- Closes the handle side of a fishing reel and carries the outer ends of two shafts.
- Datum: spool axis and the seam with the frame, z outward, X to the rear, Y up.
- Frame: a 66 mm disc with a bulge round the drive axis at (-19.25, -13.48). It offers M2.5 threads at radius 29 (47° and 320°), a screw from behind at radius 19 (142°), and 2.5 mm dowels, 4 mm proud, at radius 29.5 (58° and 331°).
- Drive axis: a pressed-in roller clutch, 18 × 16 from z = 11.3, then an 18 × 4 bearing ending at 31.5.
- Spool axis: a bonded 15 mm bush, flanged inside at z = 15. A 19 mm cap screws onto it from outside and stops on the cover at z = 18.
- Two fixed posts at radius 10 (125° and 305°) end at z = 14.8. The 3.5 mm coil springs round them push on the cover's ceiling at z = 15.
- A 41.2 mm gear turns on the drive axis up to z = 13.5. It is hollow within radius 18, with a plate in it up to z = 10.7.
- A star's skirt, 20 mm across inside, begins at z = 29.4 and moves 1 mm inward.
- Loads: 9.2 N m on the clutch; about 530 N radially on its bearing, 280 N on the bush.
- Salt spray; 12,000 a year.

The cover needs two accurate seats in a thin shell that resists salt water. I forge it in 6061-T6, mill the inside and seats, and anodise it.

- The dome over the gear keeps its forged sides, which lean in by about 8°. Its ceiling at z = 15 leaves 1.5 mm above the teeth and 0.2 mm above the posts, and is the seat of their springs.
- The sides thin to about 1.1 mm near the top.
- Clutch and bearing share one 17.98 mm bore, cut in one pass, so they stay in line. Inside, a 21 mm boss reaches down to z = 11.3, into the hollow of the gear, and holds the clutch over its full length.
- The outer nose is 19.6 mm across. It stands inside the star's skirt with 0.2 mm to spare, which keeps spray off the bearing. Its 0.8 mm wall gives a little under the press fit and spares the bearing.
- A lip reaches 3.5 mm below the seam, round the frame's bulge.

The press fit's grip at 9.2 N m is to be tested.

CAD program (OpenSCAD, mm):

```openscad
// Gear cover.

$fn = 96;
eps = 0.01;

function polar(r, angle, about = [0, 0]) = about + r * [cos(angle), sin(angle)];
function heading(a, b) = atan2(b[1] - a[1], b[0] - a[0]);

gear_module = 0.5;
pinion_teeth = 13;
gear_teeth = 81;
drive_r = gear_module * (pinion_teeth + gear_teeth) / 2;
drive_angle = 215;
drive_at = polar(drive_r, drive_angle);
plate_r = 33;
plate_blend = 6.2;
bulge_z = -3.5;
wall = 1.8;
corner_r = 2.6;
cover_screw_r = 29;
cover_screws = [47, 320];
dowel_r = 29.5;
dowel_lead = 11;
dowel_d = 2.5;
lug_r = 30;
lug_w = 9;
back_screw_at = polar(19, 142);
back_boss_r = 2.8;
bulge_r = 25.5;
nose_r = 15.5;
flank_r = 41;
cover_h = 8;
cover_crown = 2;
dome_h = 16;
dome_taper = 1.5;
dome_crown = 1.2;
dome_run = 9;
dome_edge = 1.5;
pad_z = 18;
pad_r = 10.5;
boss_foot_r = 14.5;
boss_r = 11.3;
boss_blend = 2.5;
boss_step_z = 24;
boss_neck_r = 10.8;
boss_seam_z = 28.2;
boss_nose_r = 9.8;
boss_top = 31.5;  // the nose stands in the star's skirt, which keeps spray off the bearing
ceiling_z = 7;
dome_ceiling_z = 15;
dome_wall = 2.5;
cover_screw_z = 6.3;
head_bore = 5.4;
clutch_d = 18;
clutch_z = 11.3;
inner_boss_r = 10.5;
bush_d = 15;

// Points of an arc, without its end point.
function arc(r, start, end, about = [0, 0]) =
    let (n = max(2, ceil($fn * abs(end - start) / 360)))
    [for (i = [0 : n - 1]) polar(r, start + (end - start) * i / n, about)];

function xy(p) = [p[0], p[1]];
function unit(v) = v / norm(v);

// The arc that rounds corner p between its neighbours.
function corner(before, p, after, r) =
    let (
        u = unit(before - p),
        v = unit(after - p),
        half = acos(u * v) / 2,
        centre = p + unit(u + v) * r / sin(half),
        first = p + u * r / tan(half),
        last = p + v * r / tan(half),
        start = heading(centre, first),
        turn = heading(centre, last) - start,
        sweep = turn > 180 ? turn - 360 : turn < -180 ? turn + 360 : turn
    )
    concat(arc(r, start, start + sweep, centre), [last]);

// Points of a polygon; a third number rounds that corner.
function shape(points) =
    let (n = len(points))
    [for (i = [0 : n - 1])
        let (p = points[i])
        each len(p) == 3
            ? corner(xy(points[(i + n - 1) % n]), xy(p), xy(points[(i + 1) % n]), p[2])
            : [p]];

// An outline with its kinks rounded, outer ones first.
module rounded(r) {
    offset(r = -r) offset(delta = r)
        offset(r = r) offset(delta = -r)
            children();
}

module arc_slot(r, start, end, width) {
    polygon(concat(
        arc(r + width / 2, start, end),
        arc(width / 2, end, end + 180, polar(r, end)),
        arc(r - width / 2, end, start),
        arc(width / 2, start + 180, start + 360, polar(r, start))
    ));
}

module along_gears() {
    translate(drive_at) rotate(drive_angle - 180) children();
}

// Two circles along the gears and arcs of radius flank between them.
module gear_case(inset = 0) {
    r0 = bulge_r - inset;
    r1 = nose_r - inset;
    flank = flank_r - inset;
    x = (pow(flank - r0, 2) - pow(flank - r1, 2) + pow(drive_r, 2)) / (2 * drive_r);
    y = sqrt(pow(flank - r0, 2) - x * x);
    end = [drive_r, 0];
    from_a = heading([x, -y], [0, 0]);
    to_b = heading([x, -y], end);
    along_gears()
        polygon(concat(
            arc(r0, from_a, 360 - from_a),
            arc(flank, -from_a, -to_b, [x, y]),
            arc(r1, -to_b, to_b, end),
            arc(flank, to_b, from_a, [x, -y])
        ));
}

// Cylinders along Z.
module bores(places, d, z0, z1) {
    for (at = places)
        translate([at[0], at[1], z0]) cylinder(d = d, h = z1 - z0);
}

// The round plate with the gear case; gap widens it all round.
module plate(inset = 0, gap = 0) {
    rounded(plate_blend - gap) {
        circle(plate_r + gap, $fn = 180);
        gear_case(inset - gap);
    }
}

module back_boss() {
    translate(back_screw_at) circle(back_boss_r);
}

module gear_room() {
    difference() {
        rounded(corner_r)
            difference() {
                union() {
                    circle(plate_r - wall, $fn = 180);
                    gear_case(wall);
                }
                for (lug = cover_lugs)
                    arc_slot(lug_r, lug[0], lug[1], lug_w);
            }
        back_boss();
    }
}

module dome_room() {
    rounded(corner_r)
        difference() {
            gear_case(dome_wall);
            back_boss();
        }
}

cover_screw_at = [for (a = cover_screws) polar(cover_screw_r, a)];
dowel_at = [for (a = cover_screws) polar(dowel_r, a + dowel_lead)];
cover_lugs = [for (a = cover_screws) [a, a + dowel_lead]];
// places, diameter, from z, to z
cover_holes = [
    // clutch: R6; clutch and bearing are pressed flush with its ends; the thin nose gives, and spares the bearing
    [[drive_at], clutch_d - 0.02, clutch_z - eps, boss_top + eps],
    // bush
    [[[0, 0]], bush_d, dome_ceiling_z - eps, pad_z + eps],
    // screws
    [cover_screw_at, 2.9, -eps, cover_h],
    // screw heads
    [cover_screw_at, head_bore, cover_screw_z, cover_h + cover_crown],
    // dowels
    [dowel_at, dowel_d + 0.03, -eps, 4.5],
    // back screw
    [[back_screw_at], 2.5, -eps, 6.5]
];
dome_profile = [  // in from the outline, z
    [0.4, cover_h],
    [dome_taper, dome_h, dome_edge],
    [dome_run, dome_h + dome_crown],
    [dome_run, cover_h]
];
boss_profile = [
    [0, dome_h],
    [boss_r + boss_blend + 0.2, dome_h],
    [boss_r + boss_blend + 0.2, pad_z],
    [boss_r, pad_z, boss_blend],
    [boss_r, boss_step_z],
    [boss_neck_r, boss_step_z],
    [boss_neck_r, boss_seam_z],
    [boss_nose_r, boss_seam_z],
    [boss_nose_r, boss_top],
    [0, boss_top]
];

module crown() {
    edge = plate_r - 0.3;
    top = cover_h + cover_crown;
    r = (pow(edge, 2) + pow(cover_crown, 2)) / (2 * cover_crown);
    steps = 10;
    rotate_extrude($fn = 180)
        polygon(concat(
            [[0, cover_h - eps], [edge, cover_h - eps]],
            [for (i = [0 : steps])
                let (x = edge * (steps - i) / steps)
                [x, top - r + sqrt(r * r - x * x)]]
        ));
}

module pad() {
    translate([0, 0, dome_h])
        linear_extrude(pad_z - dome_h)
            rounded(corner_r) {
                translate(drive_at) circle(boss_foot_r);
                hull() {
                    translate(drive_at) circle(pad_r);
                    circle(pad_r);
                }
            }
}

module dome() {
    hull()
        for (p = shape(dome_profile))
            translate([0, 0, p[1] - eps])
                linear_extrude(eps) gear_case(p[0]);
}

module boss() {
    translate(drive_at)
        rotate_extrude() polygon(shape(boss_profile));
}

module cover_outside() {
    linear_extrude(cover_h) plate();
    crown();
    dome();
    pad();
    boss();
}

// skirt round the frame's bulge
module skirt() {
    translate([0, 0, bulge_z])
        linear_extrude(-bulge_z + eps)
            difference() {
                gear_case();
                plate(wall + 0.1, 0.15);
            }
}

module gear_cover() {
    difference() {
        union() {
            difference() {
                union() {
                    cover_outside();
                    skirt();
                }
                // Room for the mechanism
                translate([0, 0, -eps])
                    linear_extrude(ceiling_z + eps) gear_room();
                translate([0, 0, ceiling_z - eps])
                    linear_extrude(dome_ceiling_z - ceiling_z + eps) dome_room();
            }
            bores([drive_at], 2 * inner_boss_r, clutch_z, dome_ceiling_z + eps);
        }
        for (hole = cover_holes)
            bores(hole[0], hole[1], hole[2], hole[3]);
    }
}

gear_cover();
```
